- A green and a red LED sit under a circuit board, behind the front of a vacuum gauge. This part brings the light of either one to a single round window.
- Datum: centre of the window on the panel's outer face; z inward, y up, x away from the cable plug. Millimetres.
- Face panel: z 0 to 1.0, with a 3.0 round hole.
- Metal plate: z 1.0 to 2.2, with a hole 3.0 wide and high, round in its lower half and square in its upper half. The part enters from behind; it must neither turn nor come out forward.
- LEDs: they shine straight down from y 2.85 at x 0, centred at z 5.25 and 6.35; each is 0.5 along z and 1.0 along x.
- Room behind the plate: x −1.8 to 2.8, y −2.4 to 2.8.
- Clean indoor air, 10 to 50 °C. No working load.
- Yearly need: 10,000.

The light starts downward and has to leave forward, so the pipe ends in a 45° face under the LEDs. In clear polycarbonate, light is totally reflected beyond asin(1/1.585) = 39° from the normal, so the face needs no mirror coating. The part is injection moulded in a polished mould.

The two LEDs together span z 5.0 to 6.6. The 45° face turns that into ±0.8 mm of height, which fits inside the 2.8 mm round front, so one window serves both colours. The tip is cut flat at z 6.8, past the second LED, and avoids a knife edge.

The front ends flush with the panel and has 0.1 mm of play all round. Behind it, a 1 mm long key, square above, fits the plate's hole and keeps the 45° face aligned with the LEDs. The rear block is 2.9 by 3.6 mm. Its height overlaps the 3.0 mm hole by 0.3 mm above and below, which stops the pipe going through; bonding holds it from behind. A 1° taper releases the block from the mould.

The model, in CadQuery:

```python
"""Light pipe."""

import cadquery as cq

PANEL_T = 1
PLUG_PLATE_T = 1.2
FRONT_T = PANEL_T + PLUG_PLATE_T
LAMP_D = 3
PIPE_W, PIPE_H, PIPE_L, PIPE_PLAY = 2.9, 3.6, 7.6, 0.2


def pipe_key(d):
    """Round below and square above, so that the light pipe's mirror faces the lamps."""
    r = d / 2
    return (
        cq.Sketch()
        .arc((-r, 0), (0, -r), (r, 0))
        .segment((r, r))
        .segment((-r, r))
        .close()
        .assemble()
    )


front = cq.Workplane("XY").workplane(offset=FRONT_T)

pipe = cq.Workplane("XY").circle((LAMP_D - PIPE_PLAY) / 2).extrude(PANEL_T + 0.2)
pipe = pipe.union(front.placeSketch(pipe_key(LAMP_D - PIPE_PLAY)).extrude(0.2 - PLUG_PLATE_T))
pipe = pipe.union(front.rect(PIPE_W, PIPE_H).extrude(PIPE_L - FRONT_T - 0.8, taper=1))

# mirror under the lamp
mirror_z = PIPE_L - PIPE_H / 2
pipe = pipe.cut(
    cq.Workplane("YZ")
    .polyline([
        (-PIPE_H, mirror_z - PIPE_H),
        (PIPE_H, mirror_z + PIPE_H),
        (-PIPE_H, mirror_z + PIPE_H),
    ])
    .close()
    .extrude(PIPE_W, both=True)
)

result = pipe
```
